One of two side walls of a robot's hollow arm. Distances run outwards from the root plate, heights up from the arm's underside.

- Welded to end plates at 0 and 1,734 mm, a stop at 184 and a lug at 1,564.
- Countersunk M6 screws hold the floor plate (twelve, 42.5 to 1,692.5 mm, height 9), five cross bars (307.5 to 1,547.5 mm, height 328) and a belt tensioner (1,612.5 mm, heights 110.4 and 134.4).
- A 70 mm drive pulley needs access at 107.5 mm, height 122.4.
- A sheet cover lies 1.5 mm outside. Nine M5 screws hold it: six from 52.5 to 1,702.5 mm at height 40, three at 15.5 mm, heights 120, 220 and 320.
- The cover's inside is 353 mm high up to 1,614 mm, then slopes to 179 mm at 1,746.
- The wall carries half of 1,080 N at 1,650 mm and of 1,000 N spread along the arm.
- 40 a year.

A flat plate does everything here, so I laser-cut it from 6 mm S235, which welds directly to the end plates. It is 350 mm high, and its outer top corner is cut off to stay under the sloping cover.

Four windows of 230 x 150 mm take out about 6 kg, which matters on an arm that is lifted and swung. At the window nearest the root the bending is about 1 kN·m. Including the shear across the opening, the stress there is about 16 N/mm². The corners have a 40 mm radius.

Only 1.5 mm separates the wall from the cover, so the screws for floor, cross bars and tensioner are all countersunk flush in the outer face. The cover's own M5 threads are tapped in the plate. A round 90 mm opening lets the drive pulley be reached from the side.

CAD program (CadQuery, mm):

```python
"""Belt web. Its root end lies at x = -252.5 and the arm runs outwards toward -x; y is the height from the arm's underside.
The outer face lies on z = 0, toward the sheet cover, which is called the hood below."""

import math
import cadquery as cq


def grid(xs, ys):
    return [(x, y) for x in xs for y in ys]


def row(count, pitch, middle=0):
    return [middle + (k - (count - 1) / 2) * pitch for k in range(count)]


CLEAR = {3: 3.4, 4: 4.5, 5: 5.5, 6: 6.6, 8: 9, 10: 11, 12: 13.5, 16: 17.5}
SKIM = 0.5  # ground off a plate where rails or their blocks seat
RAIL_CHOCK_T = 3
MAST_X = 300
FACE_X = -MAST_X / 2
PAD_T = 10
LIFT_SEAT = PAD_T + RAIL_CHOCK_T
BLOCK = {35: (55, 7.5, 70, 112, 80, 50, 12), 25: (40, 5.5, 48, 84, 58, 35, 8)}
ARM_H = 355
NOSE_X = -2000
NOSE_H = 180
NOSE_SLOPE = 53
CARRIAGE_T = 20 - SKIM
CARRIAGE_BACK = FACE_X - LIFT_SEAT - BLOCK[35][0]
ROOT_X = CARRIAGE_BACK - CARRIAGE_T
ROOT_T = 15
HOOD_T = 1.5
WEB_T = 6
NOSE_T = 12
FLOOR_Z = 3
FLOOR_T = 12
FLOOR_TOP = FLOOR_Z + FLOOR_T
RAIL_SEAT_Z = FLOOR_TOP - SKIM
FLOOR_SCREWS = grid(row(12, 150, -1120), [FLOOR_Z + FLOOR_T / 2])
FRAME_X0, FRAME_X1 = NOSE_X + HOOD_T + NOSE_T, ROOT_X - ROOT_T
WEB_WINDOWS, WEB_WINDOW = grid(row(4, 290, -1135), [165]), (230, 150)
PULLEY_WINDOW = 90
HOOD_SCREWS = grid(row(6, 330, -1130), [40]) + grid([-268], row(3, 100, 220))
TIE_BARS = grid(row(5, 310, -1180), [328])
T10 = (10, 20, 32, 2.5, 2, 0.93)
PULLEY_R = T10[0] * T10[1] / math.tau
DRIVE_X = -360
IDLER_X = -1920
TROLLEY_Z, TROLLEY_T = RAIL_SEAT_Z + BLOCK[25][0], 15
TROLLEY_TOP = TROLLEY_Z + TROLLEY_T
CLAMP_BASE_T = 20
BELT_Z = TROLLEY_TOP + CLAMP_BASE_T + PULLEY_R - T10[5] + T10[4]
SLIDE_SCREWS = grid([55], row(2, 24))

FRAME_H = ARM_H - 5


def nose_corners(inset):
    """The upper and the lower end of the nose's slope, that far inside the hood's outer face."""
    slope = math.radians(NOSE_SLOPE)
    upper = (NOSE_X + (ARM_H - NOSE_H) / math.tan(slope) + inset * math.tan(slope / 2), ARM_H - inset)
    return upper, (NOSE_X + inset, NOSE_H - inset * math.tan(math.pi / 4 - slope / 2))


outer_face = cq.Plane(origin=(0, 0, 0), xDir=(1, 0, 0), normal=(0, 0, -1))
sunk = [(IDLER_X + x, BELT_Z + z) for x, z in SLIDE_SCREWS]

upper, _ = nose_corners(ARM_H - FRAME_H)
windows = (
    cq.Workplane("XY")
    .pushPoints(WEB_WINDOWS)
    .rect(*WEB_WINDOW)
    .extrude(WEB_T)
    .edges("|Z")
    .fillet(40)
)
web = (
    cq.Workplane("XY")
    .polyline([(FRAME_X1, 0), (FRAME_X1, FRAME_H), upper, (FRAME_X0, NOSE_H), (FRAME_X0, 0)])
    .close()
    .pushPoints([(DRIVE_X, BELT_Z)])
    .circle(PULLEY_WINDOW / 2)
    .pushPoints(HOOD_SCREWS)
    .circle(5 / 2)
    .extrude(WEB_T)
    .cut(windows)
)

# For ISO 10642 M6.
web = (
    web.copyWorkplane(cq.Workplane(outer_face))
    .pushPoints([(x, -y) for x, y in [*TIE_BARS, *FLOOR_SCREWS, *sunk]])
    .cskHole(CLEAR[6], 2 * 1.12 * 6, 90)
)

result = web
```
